Connect the button end of an AA cell to a circuit board above it.

Heights count from the housing's underside. The cell's axis is 10.6 mm up, and its button is 5.1 mm across. Depending on the cell, the button stands 1.4 to 1.9 mm in front of the bay's end wall. Press on it with 1 to 3 N throughout, and carry 1.7 A for short spells.

The bay is open from below up to 18 mm, where a deck 1.2 mm thick begins. A slit in the deck, 3.0 mm wide and 0.4 mm deep from the wall, lies 3.6 mm to one side of the cell's axis. Straight above it the board has a 1.3 mm hole, from 25.8 to 27.4 mm, for soldering. The piece goes in from below, before the board, and must hang there by itself. The next contact begins 14.6 mm away, axis to axis. A door closes the bay from below and reaches up to 3.2 mm; a rib on one side and a screw boss on the other leave 5.1 mm free on either side of the cell's axis. 100,000 a year.

Spring, conductor and solder tail can all be one strip. I stamp it from 0.25 mm stainless spring steel 301, which keeps its spring and resists rust. It is then nickel-plated, because bare stainless steel doesn't take solder with a circuit board's mild flux.

The plate is 10 mm wide and stands flat on the wall from 3.4 to 17.9 mm. A tongue, 4 mm wide and 6.7 long, is cut free on three sides and bent out toward the button. With a cell in place it leans about 10.5 degrees; free, it stands 8.5 degrees further. The 2.6 mm strip at its root twists along and softens the spring. At 3 N the tongue's root sees 3 x 6.7 / (4 x 0.25² / 6) = 480 MPa, well under the yield of spring-hard 301.

A 2.8 mm stem rises through the slit and narrows to a pointed 1.0 mm tail for the board's hole. A small lance in the stem, 0.8 mm wide, springs out above the deck and props the piece there until it is soldered.

CAD program (CadQuery, mm):

```python
"""Plus contact, drawn with a cell in place; free, its tongue stands 8.5 degrees further out.

x runs across from the cell's axis, y is the height from the housing's underside, and z runs from the bay's end wall toward the button.
"""

from math import cos, radians, sin
import cadquery as cq

LEAD = 0.3
HUB_RIM = 25.8
CELL_Y = 7.3
BOARD_T = 1.6
STRIP, CONTACT_W, CONTACT_LOW, CONTACT_HIGH = 0.25, 10, 3.4, 17.9
TONGUE_W, TONGUE_L, TONGUE_ROOT, TONGUE_SLOT, TONGUE_R = 4, 6.7, 6, 1.2, 1.0
TONGUE_ANGLE = 10.5
TAIL_Y = 10.9
TAIL_W = 1.0
TAIL_TOP = HUB_RIM + BOARD_T + LEAD
STEM_W = 2.8
STEM_TOP = 25
LANCE_W, LANCE_L, LANCE_ROOT, LANCE_SLOT, LANCE_ANGLE = 0.8, 4.8, 24.2, 0.4, 6  # springs out 0.35 over the deck and props the terminal on it


def terminal_stem(x):
    """Corners of a terminal's stem and its pointed tail, from +x to -x."""
    half = [(STEM_W / 2, CONTACT_HIGH - LEAD), (STEM_W / 2, STEM_TOP - LEAD), (TAIL_W / 2, STEM_TOP + LEAD), (TAIL_W / 2, TAIL_TOP - 0.6), (TAIL_W / 2 - LEAD, TAIL_TOP)]
    return [(x + u, v) for u, v in half] + [(x - u, v) for u, v in half[::-1]]


def leaves(tongues, tail_x):
    """What is cut free on three sides and bent out: x, root, which way it points, width, length, slot, angle."""
    springs = [(x, TONGUE_ROOT, 1, TONGUE_W, TONGUE_L, TONGUE_SLOT, TONGUE_ANGLE) for x in tongues]
    return springs + [(tail_x, LANCE_ROOT, -1, LANCE_W, LANCE_L, LANCE_SLOT, LANCE_ANGLE)]


def leaf_flat(length, angle):
    return radians(angle) * (TONGUE_R + 0.43 * STRIP) + length


def bent_leaf(x, root, way, width, length, angle):
    """A leaf that curves out of the strip at its root and runs on straight."""
    inner, outer, bend = TONGUE_R, TONGUE_R + STRIP, radians(angle)

    def at(radius, turn, along=0):
        return (
            root + way * (radius * sin(turn) + along * cos(turn)),
            outer - radius * cos(turn) + along * sin(turn),
        )

    return (
        cq.Workplane("YZ", origin=(x, 0, 0))
        .moveTo(*at(outer, 0))
        .threePointArc(at(outer, bend / 2), at(outer, bend))
        .lineTo(*at(outer, bend, length))
        .lineTo(*at(inner, bend, length))
        .lineTo(*at(inner, bend))
        .threePointArc(at(inner, bend / 2), at(inner, 0))
        .close()
        .extrude(width / 2, both=True)
    )


tongues = [0]
tail_x = CELL_Y - TAIL_Y

piece = (
    cq.Workplane("XY", origin=(0, CONTACT_LOW, 0))
    .box(CONTACT_W, CONTACT_HIGH - CONTACT_LOW, STRIP, centered=(True, False, False))
    .edges("|Z")
    .fillet(LEAD)
)

# a terminal hangs on the deck by the lance in its stem
piece = piece.union(cq.Workplane("XY").polyline(terminal_stem(tail_x)).close().extrude(STRIP))

for x, root, way, width, length, slot, angle in leaves(tongues, tail_x):
    opening = leaf_flat(length, angle) + slot
    piece = piece.cut(
        cq.Workplane("XY")
        .center(x, root + way * opening / 2)
        .rect(width + 2 * slot, opening)
        .extrude(STRIP)
    )

for x, root, way, width, length, slot, angle in leaves(tongues, tail_x):
    piece = piece.union(bent_leaf(x, root, way, width, length, angle))

result = piece
```
